Two parallel rods guide a 60 kg sliding mass in the flooded keel of an underwater vehicle. Design the rod; 40 are needed a year.

The datum is the inner face of the front frame plate.
- The rear frame plate's inner face is at 808 mm, but welding may leave it 3 mm nearer or farther. The plate is 12 mm thick, with a 9 mm hole for an M8 × 25 screw from behind.
- At the front, the rod enters a blind plastic bush with a 25.2 mm bore. Its mouth is at 18 mm and its floor at −2.
- The mass rides on plastic sliders with 25.5 mm holes, and rubber buffers of 25 mm bore are glued on near both ends.
- Road shocks reach 2 g. The mass may stand anywhere along the rod.
- Sea water, no grease.

One end has to be free, because the welded span varies by 3 mm. The rod is screwed to the rear plate and floats in the front bush. At 802 mm long its front end lies at 6 mm: 12 mm in the bush, and still 9 when the span is at its longest. At the shortest, 5 mm remain to the bush's floor.

Each rod carries 30 kg. Taken as a point load in the middle of 800 mm, a 25 mm rod sags about 0.85 mm. At 2 g it sees 589 N × 800 / 4 = 118 N m, or 77 MPa, against 205 for 316. A 20 mm rod would sag about 2 mm.

Bright 316 bar has the smooth, rustproof surface that plastic sliders want, so the diameter is left as drawn. The ends get 1 mm chamfers to enter bush and sliders, and the rear one an M8 thread 16 mm deep. Then the rod is passivated.

The part in CadQuery (millimetres):

```python
"""Trim rod. z runs to the rear from the rod's front end, which lies 6 mm behind the front plate's inner face."""

import math
import cadquery as cq

PLATE = 12
MAIN_SADDLES = (4410, 5230)
TRIM_ROD_D = 25
TRIM_SPAN = MAIN_SADDLES[1] - MAIN_SADDLES[0] - PLATE
ROD_SHORT = 6


def tan(angle):
    return math.tan(math.radians(angle))


TRIM_ROD_L = TRIM_SPAN - ROD_SHORT

# M8 tapped hole in the rear end
d, thread, pitch = 8, 16, 1.25
depth = thread + 3 * pitch
r, core = d / 2, (d - pitch) / 2

tapped = (
    cq.Workplane("XZ", origin=(0, 0, TRIM_ROD_L))
    .polyline([
        (0, 2),
        (r, 2),
        (r, -thread),
        (core, -thread),
        (core, -depth),
        (0, -depth - core * tan(31)),
    ])
    .close()
    .revolve(360, (0, 0), (0, 1))
)

result = (
    cq.Workplane("XY")
    .circle(TRIM_ROD_D / 2)
    .extrude(TRIM_ROD_L)
    .faces("<Z or >Z")
    .edges()
    .chamfer(1)
    .cut(tapped)
)
```
